Please design the piece that closes the top of a lifting mast and carries the turning sensor head.

Datum: mast axis, top edge of the tube. The tube is aluminium, 50 mm square outside with a 3 mm wall, and has a 4.5 mm hole in the middle of each face, 12 mm below the top. Above, four spacers with M6 studs 8 mm long stand on a 72 × 72 mm square. A cable socket with an M16 × 1.5 thread screws in from below at x = −38, y = 53.5, outside the tube.

A cloth cover surrounds everything; stay within 79 mm of the axis. The parts above weigh 12 kg with instruments, centred 300 mm up, and the robot brakes at 1.2 m/s². Humid air. 50 a year.

The cap must locate in the tube, hold nine threads of three sizes in their places and reach out to the cable socket. At 50 a year it is milled from 6061-T6 in two set-ups on a five-axis machine and left bare, as the alloy stands damp air.

A 43.6 mm square spigot, 25 mm deep, enters the 44 mm bore with 0.2 mm play each side. M4 threads in its four faces take screws through the tube. Braking gives 12 × 1.2 × 0.3 = 4.3 N m, or about 100 N across the spigot, which is light for M4.

The plate is 92 mm square and 8 mm thick, so the M6 studs engage fully and have 10 mm to the edge. An ear of 12 mm radius surrounds the 16 mm socket thread with 4 mm of metal. It reaches 77.6 mm from the axis, inside the cloth. Its flanks run tangentially into the plate, with 25 mm radii at the roots.

The part in CadQuery (millimetres):

```python
"""Mast cap."""

import cadquery as cq
from math import acos, atan2, cos, dist, radians, sin

OUTER = 90
INNER = 50
COLUMN_WALL = 3
PLUG_PLAY = 0.4
PLUG_CORNER = 4
PLUG_SCREW_Z = 12
PLUG_TAP = (4, 9, 12)
CAP, CAP_SIZE, CAP_SPIGOT, CAP_EAR_R = 8, 92, 25, 12
LINK = (12, 15)
LOOP_R = 38
LINK_Y = OUTER / 2 + 1 + LINK[1] / 2
CAP_SOCKET = (-LOOP_R, LINK_Y)  # x and y of the cable socket
PILLARS = (72, 72)
THREAD_PITCH = {3: 0.5, 4: 0.7, 5: 0.8, 6: 1, 8: 1.25, 10: 1.5, 12: 1.75}
SOCKET_D = 16
AFT = (1, 0, 0)
FORE = (-1, 0, 0)
RIGHT = (0, 1, 0)
LEFT = (0, -1, 0)


def round_tube(size, z, ways=(AFT, RIGHT, FORE, LEFT)):
    """Places on the faces of a square tube, pointing outward."""
    return [cq.Plane(origin=(w[0] * size / 2, w[1] * size / 2, z), normal=w) for w in ways]


def on_circle(centre, radius, angle):
    return centre[0] + radius * cos(angle), centre[1] + radius * sin(angle)


def tangent_point(centre, radius, point, side):
    """Where a line from the point touches a circle; side 1 is counter-clockwise of the point."""
    angle = atan2(point[1] - centre[1], point[0] - centre[0]) + side * acos(radius / dist(point, centre))
    return on_circle(centre, radius, angle)


def drill(part, places, d, depth):
    """Holes into the part, against each place's z."""
    for place in places:
        part = part.cut(cq.Workplane(place).circle(d / 2).extrude(-depth))
    return part


def tap(part, places, size, depth, drilled):
    """Tapped holes whose core hole runs on past the thread."""
    part = drill(part, places, size, depth)
    return drill(part, places, round(size - THREAD_PITCH[size], 1), drilled)


def plug_size(tube):
    return tube - 2 * COLUMN_WALL - PLUG_PLAY


def cap_plate():
    roots = [(-CAP_SIZE / 2, 0), (0, CAP_SIZE / 2)]
    ear = (
        cq.Workplane("XY")
        .moveTo(*roots[0])
        .lineTo(*tangent_point(CAP_SOCKET, CAP_EAR_R, roots[0], -1))
        .threePointArc(
            on_circle(CAP_SOCKET, CAP_EAR_R, radians(135)),
            tangent_point(CAP_SOCKET, CAP_EAR_R, roots[1], 1),
        )
        .lineTo(*roots[1])
        .close()
        .extrude(CAP)
    )
    root_edges = [cq.selectors.NearestToPointSelector((*root, CAP / 2)) for root in roots]
    return (
        cq.Workplane("XY")
        .rect(CAP_SIZE, CAP_SIZE)
        .extrude(CAP)
        .edges("|Z")
        .fillet(10)
        .union(ear)
        .edges(root_edges[0] + root_edges[1])
        .fillet(25)
    )


plug = (
    cq.Workplane("XY")
    .rect(plug_size(INNER), plug_size(INNER))
    .extrude(-CAP_SPIGOT)
    .edges("|Z")
    .fillet(PLUG_CORNER)
)

cap = (
    cap_plate()
    .union(plug)
    .faces(">Z")
    .workplane(origin=(0, 0, CAP))
    .rarray(*PILLARS, 2, 2)
    .hole(6, CAP)
    .faces(">Z")
    .workplane(origin=(0, 0, CAP))
    .pushPoints([CAP_SOCKET])
    .hole(SOCKET_D, CAP)  # tapped for the mast cable's socket
)
cap = tap(cap, round_tube(plug_size(INNER), -PLUG_SCREW_Z), *PLUG_TAP)

result = cap
```
